In a toy's gearbox, a wheel drives this pinion, and the pinion drives two crank gears. If the legs are held, wheel and pinion must slip. Datum: the face that meets the wheel, with depths measured behind it.

- Both turn freely on a fixed 2 mm steel pin.
- The wheel is PA6 and will be shaped to match this face. A spring presses it on with 4.2 N when it has backed off fully. It can back off 1.0 mm at most before it touches the next gear.
- Slip at 36 mN·m, equally in both directions.
- Crank gears: two, PA6, 36 teeth, module 0.5, profile shift −0.3, at 12 mm centre distance and 120° apart. They lie 1.3 to 4.0 mm deep.
- A gearbox boss stands 3.7 mm deep.
- The crank gears turn at a third of this part's speed.
- Greased. Quantity: 300,000 yearly.

A third of the speed from 36 teeth needs 12 teeth here. They are shifted by +0.3 to balance the mates' −0.3, which keeps the 12 mm centres and thickens the roots.

The slip torque sets the face. Six ramps between radius 4 and 5.2 mm work at a mean of 4.6. With 4.2 N, 36 mN·m needs tan⁻¹(36/(4.2 × 4.6)) = 62°. Greased friction gives about 12° of that, so the ramps lean 50°, the same on both flanks. They are 0.6 mm high, which keeps the wheel 0.4 mm from the next gear when it rides over them.

The ramps lie outside the teeth, so they stand on an 11.2 mm flange. It is 1 mm thick and passes the crank gears with 0.3 mm to spare. The whole part is 3.6 mm deep, just short of the boss, and meshes over 2.3 mm.

Moulded acetal slides well on both steel and nylon.

The model, in FreeCAD:

```python
"""Clutch pinion. The face of its flange is z = 0."""

import math

import FreeCAD as App
import Part
from FreeCAD import Vector

RUN_D = 2.15
MODULE, SHIFT, BACKLASH = 0.5, 0.3, 0.08
PINION_TEETH = 12
PINION_L = 3.6
DOG_FLANGE = 1
DOGS = 6
DOG_IN = 4
DOG_OUT = 5.2
DOG_HIGH = 0.6
DOG_RAMP = 50


def polar(length, degrees, start=(0, 0)):
    return start[0] + length * math.cos(math.radians(degrees)), start[1] + length * math.sin(math.radians(degrees))


Z = Vector(0, 0, 1)


def whole(half):
    """An outline from its right half."""
    return [*half, *[(-a, b) for a, b in half[::-1] if a]]


def spun(shape, angles):
    return [shape.rotated(Vector(0, 0, 0), Z, a) for a in angles]


def gear_outline(teeth, shift, z=0):
    """Involute teeth of 20 degrees, the first one on +x."""
    pitch = MODULE * teeth / 2
    base, root, tip = pitch * math.cos(math.radians(20)), pitch + MODULE * (shift - 1.25), pitch + MODULE * (shift + 1)

    def half(r):
        lean = math.acos(min(base / r, 1))
        thick = MODULE * (math.pi / 2 + 2 * shift * math.tan(math.radians(20))) - BACKLASH / 2
        return math.degrees(thick / (2 * pitch) + math.tan(math.radians(20)) - math.radians(20) - math.tan(lean) + lean)

    def at(r, hand, k):
        return Vector(*polar(r, k * 360 / teeth + hand * half(r)), z)

    edges, start = [], max(base, root)
    middle = (start + tip) / 2
    for k in range(teeth):
        if start > root:
            edges.append(Part.LineSegment(at(root, -1, k), at(start, -1, k)).toShape())
        edges.append(Part.Arc(at(start, -1, k), at(middle, -1, k), at(tip, -1, k)).toShape())
        edges.append(Part.LineSegment(at(tip, -1, k), at(tip, 1, k)).toShape())
        edges.append(Part.Arc(at(tip, 1, k), at(middle, 1, k), at(start, 1, k)).toShape())
        if start > root:
            edges.append(Part.LineSegment(at(start, 1, k), at(root, 1, k)).toShape())
        edges.append(Part.LineSegment(at(root, 1, k), at(root, -1, (k + 1) % teeth)).toShape())
    return Part.Face(Part.Wire(edges))


def dogs(z, grow=0):
    """The ramps of a slip clutch."""
    foot, crest = 0.8 + grow, 0.8 + grow - DOG_HIGH / math.tan(math.radians(DOG_RAMP))
    points = [Vector(DOG_IN - grow, a, b) for a, b in whole([(foot, z), (crest, z + DOG_HIGH + grow)])]
    dog = Part.Face(Part.makePolygon([*points, points[0]])).extrude(Vector(DOG_OUT - DOG_IN + 2 * grow, 0, 0))
    return spun(dog, range(0, 360, 360 // DOGS))


pinion = gear_outline(PINION_TEETH, SHIFT).extrude(Z * -PINION_L)
flange = Part.makeCylinder(DOG_OUT + 0.4, DOG_FLANGE, Vector(0, 0, -DOG_FLANGE))
pinion = pinion.fuse(flange).removeSplitter()
pinion = pinion.multiFuse(dogs(0)).removeSplitter()
pinion = pinion.cut(Part.makeCylinder(RUN_D / 2, PINION_L + 2, Vector(0, 0, -PINION_L - 1)))

result = pinion
Part.show(result)
```
